Valves and filling plugs for extinguishers screw in with an M30 x 1.5 thread 14 mm long and seal on a 30 x 2 mm O-ring under their shoulder. Design the threaded mouth that takes one on a drone's powder tank: it is welded from outside into a 40 mm hole in a 5 mm aluminium wall, holds 12 bar, and is opened often in dusty surroundings. The valve's hexagon, 41 mm across flats, begins right at the mouth and needs a spanner above the tank's wall; 1,000 mouths are made a year, half for the nearly flat middle of the tank's bottom and half for its top, where the wall is a cone that slopes 21°, 106 mm from the tank's axis. From there the cone runs straight for 16 mm up the slope and 17.5 mm down, then bends away at a radius of 195 mm above and 82 mm below.

The mouth is welded to an aluminium tank and cut with a fine thread, so I turn it from 6061-T6.

A 39.6 mm spigot, as long as the wall is thick, centres it in the hole. The flange, 58 mm across and 4 mm thick, lies on the outside and carries the weld. On the cone it touches only at the hole's edge, up and down the slope. Across the slope the wall curves away at a radius of 106 / sin 21° = 296 mm, so the flange's edge stands up to 29² / (2 × 296) = 1.4 mm off at the sides. The bends leave (29 − 17.5)² / (2 × 82) = 0.8 mm under it below and (29 − 16)² / (2 × 195) = 0.4 mm above. The fillet's leg must grow from 4 mm by the gap that it bridges, to 5.4 mm at the sides.

The neck stands 20 mm proud, so a spanner on the hexagon stays clear of the tank. Outside it is 44 mm across, which leaves 7 mm of metal around the thread.

At the mouth a recess 35.2 mm wide and 1.5 mm deep holds the O-ring and squeezes its 2 mm cord by a quarter. The recess takes 1.5 mm of the valve's thread, so 12.5 mm engages. Gas pushes the valve out with 1.2 kN, which is about 2 MPa of shear in the thread.

Thread and seat are cut in one chucking, so the shoulder meets the ring squarely.

CAD program (CadQuery, mm):

```python
"""Tank neck, drawn mouth down: z = 0 is the outer face of the tank's wall, and +z points into the tank."""

import cadquery as cq

LEAD = 0.5  # lead-in chamfer
TANK_WALL = 5
TANK_HOLE = 40
BOSS_R = 22
NECK_H, NECK_THREAD = 20, 30  # M30 x 1.5 extinguisher neck with a seat for a 30 x 2 O-ring

neck = (
    cq.Workplane("XZ")
    .moveTo(17.6, -NECK_H)
    .lineTo(BOSS_R - LEAD, -NECK_H)
    .lineTo(BOSS_R, LEAD - NECK_H)
    .lineTo(BOSS_R, -4 - 2)
    .tangentArcPoint((BOSS_R + 2, -4), relative=False)
    .lineTo(29, -4)
    .lineTo(29, 0)
    .lineTo(TANK_HOLE / 2 - 0.2, 0)
    .lineTo(TANK_HOLE / 2 - 0.2, TANK_WALL - LEAD)
    .lineTo(TANK_HOLE / 2 - 0.7, TANK_WALL)
    .lineTo(NECK_THREAD / 2, TANK_WALL)
    .lineTo(NECK_THREAD / 2, 1.5 - NECK_H)
    .lineTo(17.6, 1.5 - NECK_H)
    .close()
    .revolve(360, (0, 0, 0), (0, 1, 0))
)

result = neck
```
